A motor shakes a litter basket through this connecting rod. One end rides on an eccentric, the other on a pin at the front of the basket's cradle.

Centre distance: 120. On the eccentric sits a 6808 bearing, 52 outside and 7 wide. On the pin sits a 608, 22 outside and 7 wide. Both share one middle plane. On the motor's side, screw heads come within 5.7 of that plane. On the other side the eccentric has a shoulder of 43 diameter, starting 3.5 from it.

The force is 560 N, push and pull in turn, five times a second for hours. Any looseness will hammer itself bigger. Damp salty sand drips past. 20 a year are enough.

Strength is easy here: a bar 16 wide and 8 thick carries 560 N at 4.4 MPa. Holding the bearings without play is the real task.

I cut the rod from 8 mm stainless 304. That covers the 7 mm bearings and reaches 4 from the middle plane, 1.7 clear of the screw heads. Each bearing has a ring of 6 mm round it, so the eyes stay round under load, and the large eye's bore passes outside the 43 shoulder. Radii of 15 lead the bar into both eyes, because the load reverses millions of times.

A laser edge isn't true enough for a seat, so both holes are cut small. The large one is then bored and the other reamed in a jig, to 52.02 and 22.02. Those 0.02 are room for retaining compound, which fills the gap and locks the rings without squeezing them. Tumbling takes off the burrs before passivating.

The part in FreeCAD (millimetres):

```python
"""Link."""

import FreeCAD as App
import Part
from FreeCAD import Vector

LINK_L = 120
LINK_T = 8
LINK_SEAT = 22.02
CRANK_BEARING, GLUE_PLAY = (40, 52, 7), 0.02  # 6808
BIG_END_SEAT = CRANK_BEARING[1] + GLUE_PLAY

big_end = Vector(0, 0, -LINK_T / 2)
small_end = Vector(LINK_L, 0, -LINK_T / 2)

bar = Part.makeBox(LINK_L, 16, LINK_T, Vector(0, -8, -LINK_T / 2))
big_boss = Part.makeCylinder(CRANK_BEARING[1] / 2 + 6, LINK_T, big_end)
# seam turned into the bar, so the outer face stays whole
small_boss = Part.makeCylinder(17, LINK_T, small_end).rotated(small_end, Vector(0, 0, 1), 180)
link = bar.multiFuse([big_boss, small_boss]).removeSplitter()

# upright edges where the bar meets the two round ends
corners = [
    e for e in link.Edges
    if abs(e.CenterOfMass.z) < 1e-3 and abs(abs(e.CenterOfMass.y) - 8) < 1e-3
]
link = link.makeFillet(15, corners)

link = link.cut(Part.makeCylinder(BIG_END_SEAT / 2, LINK_T, big_end))  # 6808 seat
link = link.cut(Part.makeCylinder(LINK_SEAT / 2, LINK_T, small_end))  # 608 seat

result = link
Part.show(result)
```
